Wanted: the driven wheel of a small classroom car, two per car and 40,000 a year. The tyre is a bought rubber O-ring, 35 mm inside with a 2 mm cord, and the wheel should measure 41 mm over it. The wheel sits on a cross axle, 4.8 mm over ribs 1.8 mm thick. Taking the shoulder behind it as datum, the axle is 16 mm long, and a 7.9 mm bush must still fit outside the wheel. The shoulder is 10 mm across, the bush 7.4 mm. A hand on the car puts 23 N on the wheel, and a held wheel sees 0.08 N m. The car turns on the spot, which drags the tyre sideways. Children fit it by hand, with less than 30 N, on indoor floors.

The tyre sets the rim. A groove 37 mm across stretches the O-ring by 6%, so it grips, and brings the outside to 41 mm. The groove is 2.2 mm wide and 1.3 mm deep. That holds most of the 2 mm cord when a turn drags it sideways and leaves 0.7 mm standing out to touch the floor.

The loads are small, so 4 mm of thickness does, and the bush fits with 4.1 mm of axle left over. Five spokes taper from the hub to 3 mm at the rim. I hollow them from the inner side down to a 1.6 mm wall, since the thick roots near the hub would otherwise sink and pull the rim out of round.

The hub's cross hole drives the wheel, and two short ribs in it grip the axle. The wheel is moulded in ABS, with two slides for the groove. With straight walls the windows and the hollows would drag on their cores, so both narrow outward by 0.7° a side. That is 0.05 mm over the windows' 4 mm and 0.03 mm over the hollows' 2.4 mm, and their cores can all stand in the inner half of the mould.

The model, in CadQuery:

```python
"""Wheel. Its axle lies along z, which points outward; z = 0 is the middle of its thickness, so the shoulder is at z = -2."""

import math

import cadquery as cq

AXLE_D = 4.8
AXLE_RIB = 1.8
SLIP = 0.1  # a cross hole is this much larger than its axle
GRIP = (0.04, 1.5)  # two ribs in it: closer than the axle is wide by, and long; from moulds true to 0.01 they take 10 to 18 N to push
GRIP_RAMP = 0.6  # at each end of a rib
FLARE = (0.2, 1.1)  # mouth of a cross hole: wider on each side by, and long at most; a seventh of the hole if that is less, so 0.57 here
WHEEL_T = 4
RIM_D = 39.6
RIM_BORE = 34
GROOVE_D = 37
GROOVE_W = 2.2
SPOKES = 5
STAR_ROOT = 7.5  # radius at which two spokes meet
SPOKE_TIP = 2.6  # width at the spoke's end, 0.8 deep in the rim; 3 where it meets the rim's bore
SPOKE_HOLLOW = [(5, 2.4), (15.5, 0.6)]  # radius and half width at each end
SPOKE_WALL = 1.6
DRAFT = 0.7  # degrees a side, on windows and hollows; they have their nominal size at their outer ends


def cross(more=0.0):
    """Section of the 4.8 mm cross axle."""
    rib = AXLE_RIB + more
    return (
        cq.Sketch()
        .rect(2 * AXLE_D, rib)
        .rect(rib, 2 * AXLE_D)
        .clean()
        .vertices(cq.selectors.BoxSelector((-rib, -rib, -1), (rib, rib, 1)))
        .fillet(0.3)
        .reset()
        .circle((AXLE_D + more) / 2, mode="i")
        .clean()
    )


def cross_hole(length):
    """The room of a cross hole along z, flared at its mouths. The axle slides in it; in a through hole two ribs grip its tips and spring the eye oval."""
    flare = min(FLARE[1], length / 7)
    land = length / 2 - flare
    crest, foot, reach = (AXLE_D - GRIP[0]) / 2, (AXLE_D + SLIP) / 2 + 0.05, GRIP[1] / 2
    room = cq.Workplane("XY", origin=(0, 0, -land)).placeSketch(cross(SLIP)).extrude(2 * land)
    mouth = (
        cq.Workplane("XY")
        .placeSketch(
            cross(SLIP).moved(cq.Location((0, 0, land))),
            cross(SLIP + 2 * FLARE[0]).moved(cq.Location((0, 0, length / 2))),
        )
        .loft()
    )
    room = room.union(mouth).union(mouth.mirror("XY"))
    rib = (
        cq.Workplane("XZ")
        .polyline([(crest, reach), (crest, -reach), (foot, -reach - GRIP_RAMP), (foot, reach + GRIP_RAMP)])
        .close()
        .revolve(90, (0, 0, 0), (0, 1, 0))
    )
    for turn in (-45, 135):
        room = room.cut(rib.rotate((0, 0, 0), (0, 0, 1), turn))
    return room


def star():
    """Five spokes that narrow from the hub to the rim."""
    half = math.pi / SPOKES
    corners = [
        (RIM_D / 2 - 2, -SPOKE_TIP / 2),
        (RIM_D / 2 - 2, SPOKE_TIP / 2),
        (STAR_ROOT * math.cos(half), STAR_ROOT * math.sin(half)),
    ]
    points = []
    for k in range(SPOKES):
        c, s = math.cos(2 * k * half), math.sin(2 * k * half)
        points += [(x * c - y * s, x * s + y * c) for x, y in corners]
    return cq.Sketch().polygon(points + points[:1])


wheel = cq.Workplane("XY").cylinder(WHEEL_T, RIM_D / 2).edges("%CIRCLE").chamfer(0.2)
groove = cq.Workplane("XY").circle(RIM_D).circle(GROOVE_D / 2).extrude(GROOVE_W / 2, both=True)
wheel = wheel.cut(groove)

# they widen inward, to leave their cores
windows = (
    cq.Workplane("XY", origin=(0, 0, WHEEL_T / 2))
    .placeSketch(cq.Sketch().circle(RIM_BORE / 2).face(star(), mode="s").vertices().fillet(0.8))
    .extrude(-2 * WHEEL_T, taper=-DRAFT)
)
wheel = wheel.cut(windows)

# the spokes are hollow on the inner side
outline = [(r, -half) for r, half in SPOKE_HOLLOW] + SPOKE_HOLLOW[::-1]
hollow = (
    cq.Workplane("XY", origin=(0, 0, WHEEL_T / 2 - SPOKE_WALL))
    .placeSketch(cq.Sketch().polygon(outline + outline[:1]).vertices().fillet(0.5))
    .extrude(-WHEEL_T, taper=-DRAFT)
)
for k in range(SPOKES):
    wheel = wheel.cut(hollow.rotate((0, 0, 0), (0, 0, 1), k * 360 / SPOKES))

result = wheel.cut(cross_hole(WHEEL_T))
```
